What I need is the end cover of a cylinder's carriage. It lays a steel dust strip back onto the barrel, keeps dirt out, and stops two sliding runners from leaving the carriage.

Datum: the carriage's end face, at the height of the barrel's top. The carriage is 25 mm wide, from 0.8 to 13 mm high, with a shallow channel along its top: 10 mm wide, narrowing to 7 mm, 0.4 mm deep. The strip comes out of a tunnel 9 mm wide with its roof at 5 mm. It is 8 mm wide, slopes down at about 13° and levels out in a gentle curve, to lie flush with the barrel's top about 7 mm out from the face. Its 60 N pull presses it up against your part with about 13 N, at up to 2 m/s. The runners stand 8.7 mm either side: 7.2 mm wide up to a height of 0.8 mm, then a dovetail up to 3.4 mm wide, which reaches 1.85 mm.

Fixing: M3 × 8 screws, 8 mm either side, 8.7 mm high, at least 3.5 mm into the carriage, where the threads are 4.8 mm deep. At the end of travel the next obstacle is 20 mm away. -20 to 80 °C, 2,400 a year.

A steel strip rubs on this part at every stroke, so I mould it in acetal, which slides well without much grease. It follows the carriage's outline, 25 mm wide with the same channel on top, and is 7 mm thick.

The underside slopes down with the strip, from 0.8 mm at the carriage to a lip 0.05 mm above the barrel at the outer end. The lip is 0.6 mm thick at its tip, with a notch above it, so it can give a little. The screw holes are 3.4 mm, and their play lets the fitter set the lip just clear of the barrel.

A low tongue, 8.6 mm wide and 2 mm long, enters the tunnel and keeps the cover central. The screw heads are sunk 3 mm, which leaves 4 mm of plastic under them and 4 mm of screw in the carriage. Pockets in the back keep the walls thin, so the part doesn't sink or warp.

The model, in CadQuery:

```python
"""Wiper. Closes the carriage's end. The taut cover strip bears up against its lip, which the play of its screws lets be set just clear of the barrel.
x runs outward from the carriage's end face; the barrel's top is at z = 52."""

import math

import cadquery as cq

SQUARE = 52
HALF = SQUARE / 2
DRAFT = 0.6
M3_CLEAR = 3.4
M3_COUNTERBORE = 6
M3_HEAD_H = 3
EDGE_R = 0.5
VOID_R = 1
CARRIAGE_W = 25
CARRIAGE_TOP = 65
CARRIAGE_BOTTOM = 52.8
WIPER_T = 7
RELIEF_W = 10
RELIEF_FLOOR_W = 7
RELIEF_DEPTH = 0.4
TUNNEL_W = 9
TUNNEL_ROOF = 57
WIPER_SCREW_Y, WIPER_SCREW_Z = 8, 60.7
LIP_Z = SQUARE + 0.05
LIP_TIP_T, NOTCH_X, NOTCH_Z, NOTCH_MOUTH_Z = 0.6, 3.2, 54.1, 55.3
PILOT_W, PILOT_H, PILOT_L = TUNNEL_W - 0.4, 1.6, 2
WIPER_POCKET_W, WIPER_POCKET_H, WIPER_POCKET_Z, WIPER_WALL = 7, 5.5, 60, 2
WIPER_CORE_W, WIPER_CORE_H, WIPER_CORE_Z, WIPER_CORE_DEPTH = 6, 2.8, 56, 2.2


def both_sides(half):
    """An outline that is symmetric about its first coordinate."""
    return half + [(-a, b) for a, b in reversed(half) if a]


def relief_section(drop=0):
    """The shallow channel along the top of the carriage and the wipers."""
    # every face of the channel sinks by drop, square to itself
    slope = math.atan2(RELIEF_DEPTH, (RELIEF_W - RELIEF_FLOOR_W) / 2)
    spread = drop * math.tan(slope / 2)
    top = CARRIAGE_TOP - drop
    return both_sides([
        (RELIEF_FLOOR_W / 2 + spread, top - RELIEF_DEPTH),
        (RELIEF_W / 2 + spread, top),
        (RELIEF_W / 2 + spread, top + 1),
    ])


def rounded_rect(width, height, radius):
    """A rectangle with rounded corners."""
    return cq.Sketch().rect(width, height).vertices().fillet(radius)


wiper = (
    cq.Workplane("YZ", origin=(0, 0, (CARRIAGE_TOP + SQUARE - 1) / 2))
    .placeSketch(rounded_rect(CARRIAGE_W, CARRIAGE_TOP - SQUARE + 1, EDGE_R))
    .extrude(WIPER_T, taper=DRAFT)
)
relief = (
    cq.Workplane("YZ")
    .polyline(relief_section()).close()
    .workplane(offset=WIPER_T)
    .polyline(relief_section(WIPER_T * math.tan(math.radians(DRAFT)))).close()
    .loft(ruled=True)
)
underside = (
    cq.Workplane("XZ")
    .polyline([(0, HALF), (WIPER_T, HALF), (WIPER_T, LIP_Z), (0, CARRIAGE_BOTTOM)]).close()
    .extrude(HALF, both=True)
)
notch = (
    cq.Workplane("XZ")
    .polyline([(NOTCH_X, NOTCH_Z), (WIPER_T, LIP_Z + LIP_TIP_T), (WIPER_T, NOTCH_MOUTH_Z)]).close()
    .extrude(HALF, both=True)
)
pilot = (
    cq.Workplane("ZY", origin=(0, 0, TUNNEL_ROOF - 0.2 - PILOT_H / 2))
    .placeSketch(rounded_rect(PILOT_H, PILOT_W, EDGE_R))
    .extrude(PILOT_L, taper=3)
)
pocket = (
    cq.Workplane("YZ", origin=(0, 0, WIPER_POCKET_Z))
    .placeSketch(rounded_rect(WIPER_POCKET_W, WIPER_POCKET_H, VOID_R))
    .extrude(WIPER_T - WIPER_WALL, taper=1)
)
cores = (
    cq.Workplane("YZ")
    .pushPoints([(-WIPER_SCREW_Y, WIPER_CORE_Z), (WIPER_SCREW_Y, WIPER_CORE_Z)])
    .rect(WIPER_CORE_W, WIPER_CORE_H)
    .extrude(WIPER_CORE_DEPTH)
    .edges("|X").fillet(VOID_R)
)

result = (
    wiper.cut(relief).cut(underside).cut(notch)
    .union(pilot)
    .cut(pocket).cut(cores)
    .copyWorkplane(cq.Workplane("YZ", origin=(WIPER_T, 0, 0)))
    .pushPoints([(side * WIPER_SCREW_Y, WIPER_SCREW_Z) for side in (-1, 1)])
    .cboreHole(M3_CLEAR, M3_COUNTERBORE, M3_HEAD_H)
)
```
